- Core of a hand-turned drill chuck: guides three jaws, carries the nut that drives them, and passes on the drive. z runs back from its front face.
- Jaws: 5.92 mm rods, 120° apart, leaning 15°; their axes meet at z = -7. They slide 18.2 mm and pass out at the rear.
- Nut: two halves laid in from the sides, z 21.08 to 27.92, inner cone from 18.3 mm diameter at the front; its 24.00 mm bore, z 18.4 to 21.08, needs a journal.
- Sleeve: 31.50 mm bore, turns with the nut and needs a journal behind it.
- Shaft: 3/8-24 UNF stud 12.5 mm long, thread starting 1.8 mm from its collar, which seats at z = 46.5.
- Cover: 14.92 mm bore, 5 mm long, flush with the rear.
- Key: 5.9 by 4.5 mm pilot, its tip rounded to 1 mm radius, radial at z = 13, midway between jaws; its face sits 12 mm from the axis.
- Shanks up to 10 mm, gripped to z = 23.
- Loads: 3 N m, 150 N push, 2.4 kN nut thrust backwards.
- 10,000 a year.

The nut's thrust needs a solid shoulder, so the body is one piece of C45 turned from bar. A groove from z 21 to 28 leaves the nut 0.08 mm at each face. Its 17 mm floor cuts into the jaw bores and bares the jaws' teeth. The corners have 0.5 mm radii.

The 6 mm jaw bores are drilled and reamed in the solid, before the groove and bit bore are cut, so the tools aren't pushed aside by those gaps. The bores still run into each other over the front 6 mm; drilled from the rear, each has some 30 mm of its own length to guide the tools by then. The flange's back is coned square to them.

The nose, 23.94 mm, and the flange, 31.44 mm, are ground as journals with 0.06 mm of play. The nose is hardened, because jaws and key wear it.

The bit bore is 10.3 mm by 23 deep, as far as a 10 mm shank is gripped. The mount is tapped 16.5 mm deep, so the tap's lead lies past the stud. A 10 mm relief clears the stud's run-out. The key holes are 6 mm and 4.2 deep to the start of the drill's point, which takes the pilot's rounded tip with over 0.1 mm to spare. The rear seat is 15 mm, 0.08 over the cover's bore.

The model, in CadQuery:

```python
"""Body."""

from math import radians, tan
import cadquery as cq

EDGE, CORNER = 0.3, 0.5  # broken edges, inside corners
NOSE_D, NOSE_CONE, BIT_BORE = 23.94, 3.5, 10.3  # the nose is also the nut's journal, 0.06 under its bore
KEY_HOLE, KEY_Z = 6, 13
BIT_DEPTH, KEY_DEPTH = 23, 4.2
GROOVE_D, GROOVE_Z0, GROOVE_Z1 = 17, 21, 28  # for the nut
FLANGE_D, FLANGE_Z = 31.44, 33.5  # takes the nut's thrust, and is the sleeve's journal, 0.06 under its bore
BOSS_D, BODY_L, SEAT_D, SEAT_L = 16, 46.5, 15, 5  # the seat is knurled for the cover
MOUNT_D = 9.525
MOUNT_DRILL = 8.5
MOUNT_DEPTH = 16.5  # over 3 pitches past the stud, for the tap's lead
MOUNT_RELIEF, RELIEF_L = 10, 2.5  # clears the run-out of the shaft's thread
JAWS, SLANT, APEX = 3, 15, -7  # the axes of the bores meet at z = APEX
JAW_BORE = 6
JAW_TIP = 2
SLOPE = tan(radians(SLANT))
BOSS_Z = FLANGE_Z + (FLANGE_D - BOSS_D) / 2 * SLOPE  # the flange's back is square to the jaw bores


def jaw_place(jaw, index=0):
    """A closed jaw in the chuck."""
    return (
        jaw.translate((0, 0, -JAW_TIP))
        .rotate((0, 0, 0), (0, 1, 0), SLANT)
        .translate((0, 0, APEX))
        .rotate((0, 0, 0), (0, 0, 1), index * 360 / JAWS)
    )


# with the point of a 118 degree drill
key_hole = (
    cq.Workplane("XY")
    .polyline([(1, 0), (1, KEY_HOLE / 2), (-KEY_DEPTH, KEY_HOLE / 2),
               (-KEY_DEPTH - KEY_HOLE / 2 / tan(radians(59)), 0)])
    .close()
    .revolve(360, (0, 0, 0), (1, 0, 0))
    .translate((NOSE_D / 2, 0, KEY_Z))
)
outside = [(BIT_BORE + 2 * EDGE, 0), (NOSE_D - 2 * NOSE_CONE, 0), (NOSE_D, NOSE_CONE),
           (NOSE_D, GROOVE_Z0 - CORNER), (NOSE_D - 2 * CORNER, GROOVE_Z0),
           (GROOVE_D, GROOVE_Z0), (GROOVE_D, GROOVE_Z1), (FLANGE_D, GROOVE_Z1), (FLANGE_D, FLANGE_Z),
           (BOSS_D, BOSS_Z), (BOSS_D, BODY_L - SEAT_L), (SEAT_D, BODY_L - SEAT_L),
           (SEAT_D, BODY_L - EDGE), (SEAT_D - 2 * EDGE, BODY_L)]
inside = [(MOUNT_RELIEF, BODY_L), (MOUNT_RELIEF, BODY_L - RELIEF_L), (MOUNT_D, BODY_L - RELIEF_L),
          (MOUNT_D, BODY_L - MOUNT_DEPTH), (MOUNT_DRILL, BODY_L - MOUNT_DEPTH),
          (MOUNT_DRILL, BIT_DEPTH), (BIT_BORE, BIT_DEPTH), (BIT_BORE, EDGE)]
body = (
    cq.Workplane("XZ")
    .polyline([(d / 2, z) for d, z in outside + inside])
    .close()
    .revolve(360, (0, 0, 0), (0, 1, 0))
)
# the inside corners of the groove
body = (
    body.edges("%CIRCLE")
    .filter(lambda e: abs(e.radius() - GROOVE_D / 2) < 1e-4)
    .fillet(CORNER)
)
jaw_bore = cq.Workplane("XY").circle(JAW_BORE / 2).extrude(BODY_L + JAW_TIP)
for index in range(JAWS):
    body = body.cut(jaw_place(jaw_bore, index))
for index in range(JAWS):
    body = body.cut(key_hole.rotate((0, 0, 0), (0, 0, 1), (index + 0.5) * 360 / JAWS))

result = body
```
